- What it does: carries a dummy whip aerial on the side of a scale loader's roof box.
- Wall: upright stainless sheet, 0.8 mm thick. The foot sits on a plain strip 8.6 mm wide, between a perforated field and a bend, with its axis 4 mm from where the bend begins.
- Aerial: 0.8 mm stainless wire that runs upward, parallel to the wall at first, with its axis 3.7 mm from the wall's face. It rises about 90 mm.
- The wire continues 2 mm below the foot's axis.
- Hands brush against the aerial, and it springs back; the foot mustn't come loose.
- Room: 10 mm out from the wall.
- Used outdoors. 200 a year.

Hands pull on a long thin wire, and the wall behind the foot is thin sheet. So the foot needs a broad seat on the wall and a long grip on the wire. I turn it from stainless 304 bar, the same metal as both neighbours, so that all three can be soldered together.

The seat is 5 mm across and 1.5 mm thick. On the 8.6 mm strip that leaves 1.5 mm towards the bend and 2.1 mm towards the holes for a fillet of solder. From it a 3.6 mm post stands out to 6 mm, with a small chamfer at the end.

A 0.9 mm hole crosses the post 3.7 mm from the wall. The 0.8 mm wire slides in with a thin gap that draws solder, and it is held over the post's full 3.6 mm. About 1.3 mm of metal remains on each side of the hole.

The part in CadQuery (millimetres):

```python
"""Aerial foot. The wall's face is z = 0 and z points out from it; the wire runs along y, which is upright on the loader."""

import cadquery as cq

foot = (
    cq.Workplane("XZ")
    .polyline([(0, 0), (2.5, 0), (2.5, 1.5), (1.8, 1.5), (1.8, 5.5), (1.4, 6), (0, 6)])
    .close()
    .revolve(360, (0, 0), (0, 1))
)
wire_hole = cq.Workplane("XZ").moveTo(0, 3.7).circle(0.9 / 2).extrude(3, both=True)

result = foot.cut(wire_hole)
```
